An aluminium motor frame has two open water channels round its outside, and this sleeve closes them. Datum: the motor's axis, and the frame's mounting face at z = 0.
- Frame: a flange to z 10; then 131.9 mm diameter to z 74 and 128.9 mm to its end at z 104. Channels at z 22 to 46 and 50 to 74.
- O-rings in the frame: at z 16, for a 132 mm bore, standing out to 133.1; at z 79.5, for a 129 mm bore, standing out to 130.1. The sleeve goes on from the z 104 end.
- Water fittings: two G1/8 on one side, at z 34 and 62, seating 71.5 mm from the axis.
- Cable gland: M12, on top at z 95, seating at 71.5 mm.
- A groove in the frame at z 85 catches leaks, which must drain at the bottom.
- Bolt heads stand outside 148 mm diameter. A cover plate closes the z 104 end.
- Treated water, 5 bar; 1,000 a year.

The danger is cutting an O-ring on a port's edge during assembly. The sleeve therefore has two bores: 132 mm over the channels, with a ramp from z 71 to 76 down to 129 mm. As it slides on, the ports pass the far O-ring with 0.9 mm to spare. The mouth opens to 133.4 mm, so it also gathers the near ring.

It is turned from 304 tube, which resists the water without a coating. The outside is 146 mm, just inside the bolt heads. Fittings and gland need flat seats, so I mill two flats at 71.5 mm. Behind the water ports 5.5 mm of wall remain, about six turns of thread. Hoop stress there is 0.5 × 66/5.5 = 6 MPa.

The two seal diameters make the water push the sleeve outward with 615 mm² × 0.5 = 310 N, and the cover plate holds that. A 4 mm hole at the bottom, at z 85, drains any leak before it reaches the motor's leads.

The model, in CadQuery:

```python
"""Motor jacket."""

import cadquery as cq

FRAME_D = 132
FRAME_L = 104
FRAME_FLANGE_T = 10
SLEEVE_OD, SLEEVE_FLAT = 146, 71.5
MOTOR_PORTS = (34, 62)
STEP_D, STEP_RAMP = 129, (71, 76)  # the far seal lies on a smaller diameter, so that the jacket's ports pass clear over it
WEEP_Z, WEEP_D = 85, 4  # an empty groove and a hole below it drain what passes the far seal, before it reaches the leads
GLAND_Z = 95
GLAND_THREAD = 12
G18 = 9.73


def turn(*profile):
    """Revolves a closed profile of (diameter, z) about Z."""
    points = [(d / 2, z) for d, z in profile]
    return cq.Workplane("XZ").polyline(points).close().revolve(360, (0, 0, 0), (0, 1, 0))


def block(xs, ys, zs):
    size = [b - a for a, b in (xs, ys, zs)]
    return cq.Workplane("XY", origin=(xs[0], ys[0], zs[0])).box(*size, centered=False)


PORT_FLAT_Z, GLAND_FLAT_Z = (22, 74), (84, FRAME_L)

jacket_ports = (
    cq.Workplane("YZ", origin=(-SLEEVE_FLAT, 0, 0))
    .pushPoints([(0, z) for z in MOTOR_PORTS])
    .circle(G18 / 2)
    .extrude(SLEEVE_FLAT)
)
gland = cq.Workplane("XZ", origin=(0, SLEEVE_FLAT, GLAND_Z)).circle(GLAND_THREAD / 2).extrude(SLEEVE_FLAT)
weep = cq.Workplane("XZ", origin=(0, -SLEEVE_OD / 2, WEEP_Z)).circle(WEEP_D / 2).extrude(-SLEEVE_FLAT)

result = (
    turn((FRAME_D + 1.4, FRAME_FLANGE_T), (SLEEVE_OD, FRAME_FLANGE_T), (SLEEVE_OD, FRAME_L), (STEP_D, FRAME_L), (STEP_D, STEP_RAMP[1]),
         (FRAME_D, STEP_RAMP[0]), (FRAME_D, FRAME_FLANGE_T + 2))
    .cut(block((-SLEEVE_OD, -SLEEVE_FLAT), (-20, 20), PORT_FLAT_Z))
    .cut(block((-20, 20), (SLEEVE_FLAT, SLEEVE_OD), GLAND_FLAT_Z))
    .cut(jacket_ports)
    .cut(gland)
    .cut(weep)
)
```
